Our gripper must read its grip within 2 N at 40 N, wherever along the finger the part touches. This piece joins the fingertip to the jaw and carries bonded foil strain gauges, 5 mm wide.

Datum: the jaw's flat inner face at its front end; depth runs into the jaw, length runs back. The jaw has a pocket from 1.5 to 17.5 mm back and 11.3 mm deep. It is 12.04 mm wide over the deepest 3 mm and 12.24 mm above, with 2.6 mm corners. M2 screws come through its floor at 5.5 and 13.5 mm back and stand 3.3 mm in. The fingertip, 17 mm wide, needs a seat 5 mm in front of the jaw's face, with M2.5 threads 8.5 mm back and 4.5 mm to each side.

The grip pushes toward the jaw, typically 6.8 mm ahead of the datum: 40 N in use, 60 N at peak, 190 N in a stall. Gauge wires leave at the rear. 1,000 a year.

A single bending leaf would read a different force as the contact moves, so I use two parallel leaves. The gauges add their bending, and the finger's moment cancels.

Everything is one piece of 7075, so no joint can slip between the fingertip's seat and the gauges. A 4.9 mm plate carries the fingertip, a beam stands behind it in the pocket, and a 3 mm arm is screwed to the pocket's floor. Two slots free the beam: it hangs from the arm at the rear and holds the plate at the front.

The leaves are 0.9 mm thick and 12 mm wide, beside a 7.8 mm window. At 40 N their bending stress is 20 × 3.9 / 1.62 = 48 MPa: enough strain to read, and far from yield.

The plate stands 0.1 mm off the jaw and rests on it in overload. A 1.5 mm hole leads the gauge wires out at the rear.

It is milled and tapped while solid; window and slots come last, so that the thin leaves don't chatter.

The model, in FreeCAD:

```python
"""Force flexure. The arm is screwed into the jaw, the fingertip to the plate.

The jaw's inner face is x = 0 and its front end y = -37; +x runs into the jaw, +y back, and z = 0 is the middle of the width.
"""

import FreeCAD as App
import Part
from FreeCAD import Vector

EDGE = 0.3  # broken edges and lead-ins
PITCH = {2: 0.4, 2.5: 0.45, 3: 0.5, 4: 0.7}
JAW_W = 17
JAW_R = 2
JAW_FRONT = -37
CELL_T, CELL_BACK = 5, -21
SEAT_A, SEAT_B = 0, -CELL_T  # the jaw's inner face, and the fingertip's seat
CELL_SCREWS = (-23.5, -31.5)
CELL_TAPS = (4, 3.6)
CELL_FRONT, CELL_W, CELL_R, CELL_FLOOR = -35, 12, 2.5, 11.3
BEAM_IN, BEAM_OUT, LEAF, BASE_T = 1.9, 6.8, 0.9, 3  # the beam's faces, and the arm that is screwed to the jaw
BEAM_FRONT, BEAM_BACK, BEAM_R, NECKS = -32.6, -24.8, 1.3, (-32.5, -25.2)  # the beam's window, and where the slots beside it end
BEAM_X, BASE_X = (BEAM_IN + BEAM_OUT) / 2, CELL_FLOOR - BASE_T
CELL_GAP = 0.1  # overload stops: the plate meets the jaw at about 120 N, and sideways the beam meets its pocket
WIRE_HOLE = 1.5
FINGER_SCREWS = [(-28.5, -4.5), (-28.5, 4.5)]
X = Vector(1, 0, 0)
Y = Vector(0, 1, 0)
Z = Vector(0, 0, 1)


def rounded_box(low, high, r, axis):
    """A box between two corners, with its edges along the axis rounded."""
    size = high - low
    box = Part.makeBox(size.x, size.y, size.z, low)
    edges = [e for e in box.Edges if (e.Vertexes[1].Point - e.Vertexes[0].Point).cross(axis).Length < 1e-6]
    return box.makeFillet(r, edges)


def hole(point, way, d, deep):
    """The cutter for a hole in a face that looks that way."""
    return Part.makeCylinder(d / 2, deep, point, way * -1)


def tap_drill(d, deep):
    """Diameter and depth of the hole under a blind thread."""
    return d - PITCH[d], deep + 2 * PITCH[d]


def beam_slot(x0, x1, neck, mouth):
    """The cutter for a slot with a round end at the neck, open at the mouth."""
    r = (x1 - x0) / 2
    y = neck + r if mouth > neck else neck - r
    z = -JAW_W
    end = Part.Arc(Vector(x0, y, z), Vector((x0 + x1) / 2, neck, z), Vector(x1, y, z)).toShape()
    sides = Part.makePolygon([Vector(x1, y, z), Vector(x1, mouth, z), Vector(x0, mouth, z), Vector(x0, y, z)])
    return Part.Face(Part.Wire([end] + sides.Edges)).extrude(Vector(0, 0, 2 * JAW_W))


BEAM_SLOTS = ((SEAT_A - CELL_GAP, BEAM_IN, NECKS[0], CELL_BACK + 2), (BEAM_OUT, BASE_X, NECKS[1], CELL_FRONT - 2))

plate = rounded_box(
    Vector(SEAT_B, JAW_FRONT, -JAW_W / 2), Vector(SEAT_A - CELL_GAP, CELL_BACK, JAW_W / 2), JAW_R, X
)
beam = rounded_box(
    Vector(SEAT_A - CELL_GAP, CELL_FRONT, -CELL_W / 2), Vector(CELL_FLOOR, CELL_BACK, CELL_W / 2), CELL_R, X
)
beam = beam.makeChamfer(EDGE, [e for e in beam.Edges if e.CenterOfMass.x > CELL_FLOOR - 0.01])
cell = plate.fuse(beam).removeSplitter()

window = rounded_box(
    Vector(BEAM_IN + LEAF, BEAM_FRONT, -JAW_W), Vector(BEAM_OUT - LEAF, BEAM_BACK, JAW_W), BEAM_R, Z
)
cutters = [window] + [beam_slot(*slot) for slot in BEAM_SLOTS]

core, floor = tap_drill(2, CELL_TAPS[0])
cutters.append(hole(Vector(CELL_FLOOR, CELL_SCREWS[0], 0), X, 2, CELL_TAPS[0]))
cutters.append(hole(Vector(CELL_FLOOR, CELL_SCREWS[0], 0), X, core, floor))
cutters.append(hole(Vector(CELL_FLOOR, CELL_SCREWS[1], 0), X, 2, CELL_TAPS[1]))
for y, z in FINGER_SCREWS:
    cutters.append(hole(Vector(SEAT_B, y, z), X * -1, 2.5, CELL_T))
cutters.append(hole(Vector(BEAM_X, CELL_BACK, 0), Y, WIRE_HOLE, CELL_BACK - BEAM_BACK + BEAM_R))

for cutter in cutters:
    cell = cell.cut(cutter)

result = cell.removeSplitter()
Part.show(result)
```
